A battery case is closed by a 2 mm aluminium lid over closed-cell foam tape, 3 mm thick when free, which seals best squeezed by a third. M4 screws 70 to 100 mm apart hold the lid through 5 mm holes; their heads are 7 mm across and each clamps with about 1.5 kN. Something at every screw must stop the lid at the right height, inside a notch cut in the 11 mm wide tape, so that tightening can't crush the foam or dish the lid. The screws stand 8 mm from the tape's inner edge. Expect damp, road salt and -10 to 70 C. One case has 36 screws, which makes 1080 pieces a year.

A third off 3 mm leaves 2 mm, so a plain ring 2 mm high fixes the squeeze however hard the screw is turned.

The bore is 4.3 mm, which passes the M4 screw and keeps the ring centred on it. The outside is 7 mm, the same as the screw head, so the clamp runs straight down. Around the lid's 5 mm hole that leaves 18.8 mm² of contact: 1500 / 18.8 = 80 MPa, which the aluminium sheet bears. A larger ring would cut further into the narrow tape.

Stainless 304 needs no coating, whose thickness would add to the height, and it resists salt. At 1080 a year the rings are drilled and parted from bar in one chucking, then tumbled to take off the burrs.

CAD program (CadQuery, mm):

```python
"""Lid spacer."""

import cadquery as cq

LID_SPACER = (4.3, 7)
SEAL_T = 2


def ring(inside, outside, z0, z1):
    return (
        cq.Workplane("XY")
        .workplane(offset=z0)
        .circle(outside / 2)
        .circle(inside / 2)
        .extrude(z1 - z0)
    )


result = ring(*LID_SPACER, 0, SEAL_T)
```
